- Floor of one side frame of a tracked base. It holds five track rollers and closes the frame's open channel.
- Datum: centre line, above the middle roller's axle; y runs back.
- Channel: 248 mm wide inside, ending at y = 630.
- Rollers: at y = 0, ±275 and ±550, 120 mm wide and 122 mm across. Their axles lie 34 mm below the plate's underside, so they rise through it. Keep 5 mm clear at their sides.
- Roller feet: bear on the underside, with M12 bolts from below at 84 mm either side and 42 mm before and behind each axle.
- Front: a 96 mm slot between two fork cheeks; the idler wheel comes back to y = -630.
- Loads: 22 kN up on one roller; 10 kN sideways at the idler, y = -891, or -926 with a worn chain; frame twist when the machine stands on opposite corners.
- Mud must fall out. 400 a year.

The rollers and the mud want holes just where the twist wants a closed floor. Straight strips between the rollers would bend under that twist. So two 20 mm braces cross at right angles between each pair of rollers and carry it as push and pull. The roller windows are 130 mm wide and end, toward each neighbour, in a point that follows the braces; a triangle on each side of each crossing lets mud out.

The plate is 12 mm S355, which gives an M12 thread its full diameter of depth. About 13 mm of steel remains between thread and window. The outline is laser cut. The holes are drilled and tapped in a jig after welding, so weld distortion does not move the rollers out of line.

In front, two horns run on under the fork's cheeks to y = -880. They taper from 76 to 10 mm, as the bending from the idler's side push falls toward the wheel.

The model, in CadQuery:

```python
"""Roller plate. Closes the channel to a box: its braces carry the twist, and its horns stiffen the fork. The rollers stand up through its windows."""

import math
import cadquery as cq

ROLLERS, ROLLER_PITCH = 5, 275
FOOT_BOLTS = 84
FOOT_BOLT_U = 84
ROLLER_YS = [(k - (ROLLERS - 1) / 2) * ROLLER_PITCH for k in range(ROLLERS)]
FRAME_W = 260
FRAME_T = 6
FRAME_END_Y = 630
IDLER_SLOT_W = 96
INSIDE_W = FRAME_W - 2 * FRAME_T
FLOOR_T = 12
FLOOR_FROM_Y = -626
FLOOR_WINDOW = (130, 120)
FLOOR_WINDOW_R = 8
BRACE_W, BRACE_R, BRACE_ROOT_R, MUD_WINDOW_U = 20, 15, 30, 90  # two diagonal braces cross between each two rollers
HORN_Y, HORN_TIP, HORN_KNEE_Y, HORN_R = -880, 10, -660, 25  # the roller plate runs on under each cheek of the fork


def outline(corners):
    """A floor-thick solid from corners (x, y), or (x, y, radius)."""
    body = cq.Workplane("XY").polyline([c[:2] for c in corners]).close().extrude(FLOOR_T)
    for x, y, *radius in corners:
        if radius:
            body = body.edges(cq.selectors.NearestToPointSelector((x, y, FLOOR_T / 2))).fillet(radius[0])
    return body


ROLLER_BOLTS = [(u, y + along) for y in ROLLER_YS for u in (-FOOT_BOLT_U, FOOT_BOLT_U) for along in (-FOOT_BOLTS / 2, FOOT_BOLTS / 2)]

half, slot = INSIDE_W / 2, IDLER_SLOT_W / 2
side = [(half, FRAME_END_Y), (half, HORN_Y), (half - HORN_TIP, HORN_Y), (slot, HORN_KNEE_Y), (slot, FLOOR_FROM_Y, HORN_R)]
plate = outline(side[::-1] + [(-u, y, *more) for u, y, *more in side])
edge, crotch = FLOOR_WINDOW[0] / 2, BRACE_W / math.sqrt(2)
point, flare = ROLLER_PITCH / 2 - crotch, MUD_WINDOW_U - crotch
square = [(u, FLOOR_WINDOW[1] / 2, FLOOR_WINDOW_R) for u in (edge, -edge)]
pointed = [(edge, point - edge, BRACE_ROOT_R), (0, point, BRACE_R), (-edge, point - edge, BRACE_ROOT_R)]
ends = [square, *[pointed] * (len(ROLLER_YS) - 1), square]
for at, front, rear in zip(ROLLER_YS, ends, ends[1:]):
    window = outline(rear + [(-u, -y, r) for u, y, r in front])
    plate = plate.cut(window.translate((0, at, 0)))

mud_window = outline([(crotch, 0, BRACE_R), (MUD_WINDOW_U, -flare, BRACE_R), (MUD_WINDOW_U, flare, BRACE_R)])
for y in ROLLER_YS[:-1]:  # mud falls out here
    for angle in (0, 180):
        turned = mud_window.rotate((0, 0, 0), (0, 0, 1), angle)
        plate = plate.cut(turned.translate((0, y + ROLLER_PITCH / 2, 0)))

bolt_holes = cq.Workplane("XY").pushPoints(ROLLER_BOLTS).circle(12 / 2).extrude(FLOOR_T)
result = plate.cut(bolt_holes)
```
